The user fills a floor robot's water tank through a hole in its lid, and this part closes it. Datum: the hole's centre, on the lid's top face; mm.
- The hole is 14 in diameter. Its rim is 2 thick, from 1.2 to 3.2 below the top face.
- Above the rim is a recess 20.4 across and 1.2 deep. A finger groove 10.4 wide runs from it to 24 from the centre.
- When the tank slides home, the robot's shell passes 0.5 above the lid.
- A small pump draws the tank empty, so air must get in.
- It is opened with wet fingers before every mopping, must not fall out when the tank is carried, and is in constant contact with tap water.
- 100,000 a year.

Silicone stays soft in water and seals by its own squeeze, so the plug is one compression moulding with no separate ring.

The neck is 14.6 mm across in a 14 mm hole. It is hollow, with a wall of 1.9 mm, so it gives way to a finger's push. Below the rim a bead of 15.4 mm snaps out and holds the plug when the tank is carried; under the bead it tapers to lead in. The bead strips off the mould because the rubber stretches.

The cap, 20 mm across and 1.2 mm thick, fills the recess level with the lid, so the shell clears it. A tab 8 mm wide reaches 17 mm from the centre and leaves 7 mm of groove for a fingertip.

A 1.3 mm hole through the middle lets air in behind the water. A few drops can leave by it if the tank is tipped over; I accept that.

CAD program (FreeCAD, mm):

```python
"""Fill plug."""

import FreeCAD as App
import Part
from FreeCAD import Vector


def lathe(profile):
    """A profile in radius and height, revolved all round."""
    points = [Vector(r, 0, z) for r, z in profile]
    face = Part.Face(Part.makePolygon(points + points[:1]))
    return face.revolve(Vector(0, 0, 0), Vector(0, 0, 1), 360)


plug = lathe([(0.65, 0), (10, 0), (10, -1.2), (7.3, -1.2), (7.3, -3.4), (7.7, -3.6), (6.6, -5.4), (5.4, -5.4), (5.4, -1.4), (0.65, -1.4)])  # the hole vents the tank

# pull tab
outline = Part.Wire([
    Part.makeLine(Vector(-4, 8, 0), Vector(4, 8, 0)),
    Part.makeLine(Vector(4, 8, 0), Vector(4, 13, 0)),
    Part.Arc(Vector(4, 13, 0), Vector(0, 17, 0), Vector(-4, 13, 0)).toShape(),
    Part.makeLine(Vector(-4, 13, 0), Vector(-4, 8, 0)),
])
tab = Part.Face(outline).extrude(Vector(0, 0, -1.2))

result = plug.fuse(tab).removeSplitter()
Part.show(result)
```
